Background: when a carrier's loading ramp is folded up, the tail of its crank comes down on a plastic block. Design the support for that block.

Measure inward from the end of a cross tube, and upward from the tube's top face.

- The tube is of S235, 40 mm wide and 15 mm high, with a 2 mm wall, and is part of a welded, galvanised frame.
- The block spans 22 to 90 mm inward and 53 to 89 mm up. It is 35.5 mm long across the support, and has two M8 threads along that length, at 38 and 76 mm inward, both 71 mm up. Across the tube, it runs from 11.5 mm outside one side to 24 mm inside it, where the support begins.
- The crank is 8 mm thick and bears on the end of the block furthest from the support.
- Load: 500 N downward each time the ramp is shut.
- The block must be replaceable.
- Yearly need: 160.

An upright plate with a gusset holds the block. The plate is welded to the tube by its lower edge, with the block bolted flat against its side. Both pieces are laser-cut from 6 mm S235 and need no bend.

The load doesn't act in the plate's plane. The crank's middle is 34.5 mm from the plate's middle, so without the gusset 500 N would bend the foot with 17.3 N·m. The foot is 37 mm wide, with 31 mm of flat edge between its rounded corners. That would give 17,250 / 186 mm³ = 93 MPa, so 6 mm is thick enough for the plate itself.

The tube's 2 mm top wall is the weak spot. With half of the moment on each side of the plate, a strip of wall as long as the flat edge would see 8,625 / 20.7 mm³ = 417 MPa, against a yield of 235 MPa. The load spreads somewhat beyond the foot, but that would leave no sound margin for a load that comes back each time the ramp is shut. So a 6 mm gusset, 24 mm wide and 40 mm high, stands under the block at the middle of the foot. It is welded to the plate and to the tube's top as far as its side wall, and the weld runs round its outer end, over the tube's rounded corner. Its inner corner is cropped by 6 mm, which clears the plate's weld and lets the zinc run.

The crank's middle is only 8.5 mm outside the middle of that side wall, and the plate's middle is 26 mm inside it, so the foot is left with a pull of 500 x 8.5 / 26 = 163 N. The other side wall is 12 mm beyond the plate. Held at both, the same strip of top wall is bent with 163 x 26 x 12 / 38 = 1,338 N·mm, which gives 1,338 / 20.7 mm³ = 65 MPa.

The frame's corners mirror each other, so 80 of the 160 brackets have the gusset on the plate's other face. The blanks are the same.

Above the foot the plate widens to reach both threads. Two 9 mm holes, 38 mm apart, take M8 bolts from the free side, so a worn block comes off without touching the weld. The underside is stepped on the inner side, and the corners have a 3 mm radius.

The model, in CadQuery:

```python
"""Rest bracket. The tube's end is x = 960, and inward is toward -x; its top face is z = 75. y = 0 is the plate's middle, and the block lies toward -y.
Half of the brackets are mirrored, with the gusset on the plate's other face."""

import cadquery as cq

CLEAR = {3: 3.4, 4: 4.5, 5: 5.5, 6: 6.6, 8: 9, 10: 11, 12: 13}
REST_BRACKET = [(905, 75), (942, 75), (945, 165), (928, 184), (862, 148), (893, 101), (905, 101)]
REST_T = 6
REST_GUSSET, CROP = (24, 40, 6), 6  # the gusset's width, height and tip; its cropped corner clears the plate's weld and lets the zinc run
REST_BOLTS = ((884, 146), (922, 146))

t = REST_T
r = 3

plate = (
    cq.Workplane("XZ")
    .polyline(REST_BRACKET)
    .close()
    .extrude(t / 2, both=True)
    .edges("|Y")
    .fillet(r)
    .faces("<Y")
    .workplane(origin=(0, 0, 0))
    .pushPoints(REST_BOLTS)
    .hole(CLEAR[8])
)

# The gusset reaches from the plate's face to the tube's side wall, at the middle of the foot
(x0, low), (x1, _) = REST_BRACKET[:2]
w, h, tip = REST_GUSSET
face = -t / 2
gusset = (
    cq.Workplane("YZ", origin=((x0 + x1) / 2, 0, 0))
    .polyline([(face, low + CROP), (face - CROP, low), (face - w, low), (face - w, low + tip), (face - tip, low + h), (face, low + h)])
    .close()
    .extrude(t / 2, both=True)
)

result = plate.union(gusset)
```
